An indoor robot's cabin is closed on top by one cover, which also makes room for a low-set head. Datum: floor under the cabin's middle; x across, y rearward, z up.
- Side and rear panels below: outline 450 wide, ends at y ±268 bowed R500, corners R90. Their top edge is at z 1,000.5 ahead of y −150 and rises evenly to 1,053.5 at y −50 and behind.
- Head: two posts 20 × 40 at (±30, −223), and a plug coupler up to y −171 that is reached from above. The head's underside, up to 215 wide, starts at z 1,050; above that it widens to 310.
- Stop button, 22 mm, at (0, 100), struck by hand; struts beside it are designed separately.
- Fixing: with those two, ten struts are glued inside the cover and stand on a plate at z 1,005; four are screwed down from below. All are designed separately.
- Upward camera at (0, 195), top at z 1,092, with six microphones round it on a 33 radius.
- Forward camera at (0, −258, 1,022).
- Number: 250 a year.

The outside is what people see and what must line up with the panels, so the ABS sheet is vacuum-formed into a hollow tool that shapes that face. The wall is drawn at 3 mm, with 1° of draft and a 16 mm edge round. The form has about 1.65 times the area of its outline, so 3 mm sheet would thin to 1.8 on average. It takes 5 mm sheet to average 3, and the wall must be measured on the first piece before the struts are cut to length.

The top is at z 1,100, which leaves 5 mm between its inside and the upward camera. In front it sinks to a saddle at z 1,044, 6 below the head's underside. The saddle's sides slope at 35°, so it opens wider than the head as it rises.

Routing does the rest. The rim steps from 1,002 up to 1,055 and keeps a 1.5 seam to the panels. It can't be flush with them all round: with the draft counted from z 1,002, the outside would stand 0.9 inside the panels where the rim is at 1,055. So the outline is true at z 1,028, about half-way up the step, which leaves the outside 0.5 proud of the panels at the low rim and 0.5 inside them at the high one. An opening of 90 × 78 clears the posts by 4 to 5 mm and bares the coupler. The button gets 22.4, the upward camera a 44 window ringed by six 2 mm sound holes, and the forward camera a 36 × 16 slot.

The part in build123d (millimetres):

```python
"""Top cover."""

import functools
import math
from build123d import *

SIDES = (1, -1)  # the robot's left (+x), then its right
UP = (0, 0, 1)
BACK = (0, 1, 0)
HANGING = (Align.CENTER, Align.CENTER, Align.MAX)


def sin(degrees):
    return math.sin(math.radians(degrees))


def cos(degrees):
    return math.cos(math.radians(degrees))


def tan(degrees):
    return math.tan(math.radians(degrees))


HALF_W, HALF_D, BOW_R, CORNER_R = 225, 268, 500, 90
DRAFT = 1  # on formed and moulded walls
BOW_Y = BOW_R - HALF_D
TOP_RIM, TOP_Z, TOP_EDGE_R, TOP_WALL = 1002, 1100, 16, 3
RISE_FROM, RISE_TO, RISE_Z = -150, -50, 1055  # the top cover's rim steps up along the sides
TOP_TRUE = 1028  # the outline is true to size about half-way up the step, which shares out the draft's error
SADDLE_Z, SADDLE_X, SADDLE_Y, SADDLE_FLANK = 1044, 120, -150, 35
UPPER_CAMERA_Z = 1022
UPPER_WINDOW = (36, 16)
STOP_Y, SKY_Y, SKY_WINDOW_D, MIC_R, MIC_D = 100, 195, 44, 33, 2
NECK_HOLE, NECK_HOLE_Y = (90, 78), -208  # opens over the necks and the coupler


def at(point, z=UP, x=None):
    """A place whose z axis points along z."""
    return Plane(point, x_dir=x or ((1, 0, 0) if abs(Vector(z).normalized().X) < 0.9 else BACK), z_dir=z).location


def on_bow(end, angle, z, inset=0, lean=0):
    """A place on the front (end -1) or rear (end 1) bow, its z axis out of the wall and its y axis up."""
    out = Vector(sin(angle), end * cos(angle), 0)
    return at(Vector(0, -end * BOW_Y, z) + out * (BOW_R - inset), out * cos(lean) + Vector(0, 0, sin(lean)), Vector(UP).cross(out))


def plan(inset=0):
    """The robot's outline from above: straight sides, bowed ends, round corners."""
    with BuildSketch(mode=Mode.PRIVATE) as outline:
        Rectangle(2 * (HALF_W - inset), 2 * BOW_R)
        for end in SIDES:
            with Locations((0, end * BOW_Y)):
                Circle(BOW_R - inset, mode=Mode.INTERSECT)
        fillet(outline.vertices(), CORNER_R - inset)
    return outline.sketch


def drafted(z_true, z_wide, z_narrow, inset):
    """The plan as a prism with draft, true to size at z_true."""
    wide = Plane.XY.offset(z_wide) * plan(inset - abs(z_true - z_wide) * tan(DRAFT))
    with BuildPart(mode=Mode.PRIVATE) as prism:
        extrude(wide if z_narrow > z_wide else -wide.face(), amount=abs(z_narrow - z_wide), taper=DRAFT)
    return prism.part


def across(points, reach=300):
    """A side view (y, z), drawn right through the robot."""
    with BuildPart(mode=Mode.PRIVATE) as prism:
        with BuildSketch(Plane.YZ.offset(-reach)):
            Polygon(*points, align=None)
        extrude(amount=2 * reach, dir=(1, 0, 0))
    return prism.part


def rim_of(part, above):
    """The edges where the outer wall meets the top."""
    outer = [f for f in part.faces() if abs(f.normal_at().Z) < 2 * sin(DRAFT) and f.bounding_box().min.Z < above]
    return [e for f in outer for e in f.edges() if e.bounding_box().min.Z > above]


def holes(places, d):
    """Round holes, to be subtracted in a sketch."""
    return [Pos(x, y) * Face(Wire.make_circle(d / 2)) for x, y in places]


def opening(width, length, r, y):
    """A rounded opening on the robot's middle line."""
    with BuildSketch(mode=Mode.PRIVATE) as outline:
        with Locations((0, y)):
            RectangleRounded(width, length, r)
    return outline.sketch


@functools.cache
def top_form(inset=0):
    with BuildPart(mode=Mode.PRIVATE) as slab:
        with Locations((0, 0, TOP_Z - inset)):
            Box(800, 1200, 150, align=HANGING)
        # The saddle that the head sits in
        grow = inset * tan(SADDLE_FLANK / 2)
        with BuildSketch(Plane.XY.offset(SADDLE_Z - inset)):
            with Locations((0, SADDLE_Y - 150)):
                RectangleRounded(2 * (SADDLE_X + grow), 300 + 2 * grow, 50 + grow)
        extrude(amount=TOP_Z - SADDLE_Z + 5, taper=SADDLE_FLANK - 90, mode=Mode.SUBTRACT)
        fillet(slab.faces().filter_by(Plane.XY).sort_by(Axis.Z)[1].edges(), 50 + inset)
        fillet(slab.faces().sort_by(Axis.Z)[-1].inner_wires()[0].edges(), 30 - inset)
    with BuildPart(mode=Mode.PRIVATE) as form:
        add(drafted(TOP_TRUE, TOP_RIM - 5, TOP_Z + 5, inset))
        add(slab.part, mode=Mode.INTERSECT)
        fillet(rim_of(form.part, TOP_RIM), TOP_EDGE_R - inset)
    return form.part


UPPER_EYE = on_bow(-1, 0, UPPER_CAMERA_Z, (UPPER_CAMERA_Z - TOP_TRUE) * tan(DRAFT))
MIC_PORTS = [(MIC_R * cos(a), SKY_Y + MIC_R * sin(a)) for a in range(0, 360, 60)]


def rim_z(y):
    """The height of the top cover's rim."""
    return TOP_RIM + (RISE_Z - TOP_RIM) * min(max((y - RISE_FROM) / (RISE_TO - RISE_FROM), 0), 1)


def rim_line(drop=0, start=-300):
    return [(y, rim_z(y) - drop) for y in (start, RISE_FROM, RISE_TO, 300) if y >= start]


TOP_HOLES = [((0, STOP_Y), 22.4), ((0, SKY_Y), SKY_WINDOW_D)]  # IEC 60947-5-1 hole for the stop button, and the sky window


def neck_opening():
    return opening(*NECK_HOLE, 7, NECK_HOLE_Y)


with BuildPart() as cover:
    add(top_form())
    add(top_form(TOP_WALL), mode=Mode.SUBTRACT)
    add(across([(-300, TOP_RIM - 10), (300, TOP_RIM - 10), *rim_line()[::-1]]), mode=Mode.SUBTRACT)
    with BuildSketch(Plane.XY.offset(TOP_Z)):
        add([hole for place, d in TOP_HOLES for hole in holes([place], d)] + holes(MIC_PORTS, MIC_D))
    with BuildSketch(Plane.XY.offset(SADDLE_Z)):
        add(neck_opening())
    extrude(amount=5, both=True, mode=Mode.SUBTRACT)
    with BuildSketch(UPPER_EYE):
        SlotOverall(*UPPER_WINDOW)
    extrude(amount=6, both=True, mode=Mode.SUBTRACT)

result = cover.part
```
